- Holds a soft valve's cuff on a rigid tube, inside the suction chamber of a pool cleaner head.
- Datum: the tube's end, lengths along the tube. The tube is 26 mm outside, with a groove 3 mm wide and 0.4 mm deep starting at 10.
- The cuff is stretched over it. It has an outer groove from 9 to 14, whose floor then measures about 31.6 mm, and a low lip beyond it, about 32.7 mm across, that the ring has to pass. From that lip the cuff tapers to about 30 mm at its end.
- Suction of 35 kPa can pull cuff and tube apart with about 19 N.
- The chamber round it is 48 mm across and must stay open to water.
- Pushed on by hand from the tube's far end. It stays in chlorinated water.
- 30,000 a year.

A closed ring does this with no screw or tail to snag in the chamber. Its bore is 30.4 mm against 31.6 mm over the cuff, so it squeezes the rubber by 0.6 mm all round and presses it into the tube's groove. That keyed grip, not friction alone, resists the 19 N.

It is 5 mm long, to fill the cuff's groove, and 2 mm thick. At 34.4 mm outside it leaves over 6 mm of open chamber round it.

I choose acetal, injection moulded, as it is stiff enough to hold the squeeze and slides well over wet rubber. Chlorine attacks plain acetal, so it must be a copolymer grade stabilised for pool water. The leading edge of the bore opens by 0.5 mm on the radius, so that the ring rides over the cuff's lip. The mould parts at that lead-in and needs no slides.

The model, in CadQuery:

```python
"""Retaining ring. z = 0 is its leading end, 9 mm from the tube's end, and z runs toward the tube's far end."""

import cadquery as cq

RING_L = 5
RING_T = 2
RING_R = 15.2

ring = (
    cq.Workplane("XZ")
    .polyline([
        (RING_R + 0.5, 0),
        (RING_R + RING_T, 0),
        (RING_R + RING_T - 0.1, RING_L),
        (RING_R + 0.1, RING_L),
        (RING_R, 0.6),
    ])
    .close()
    .revolve(360, (0, 0, 0), (0, 1, 0))
)

result = ring
```
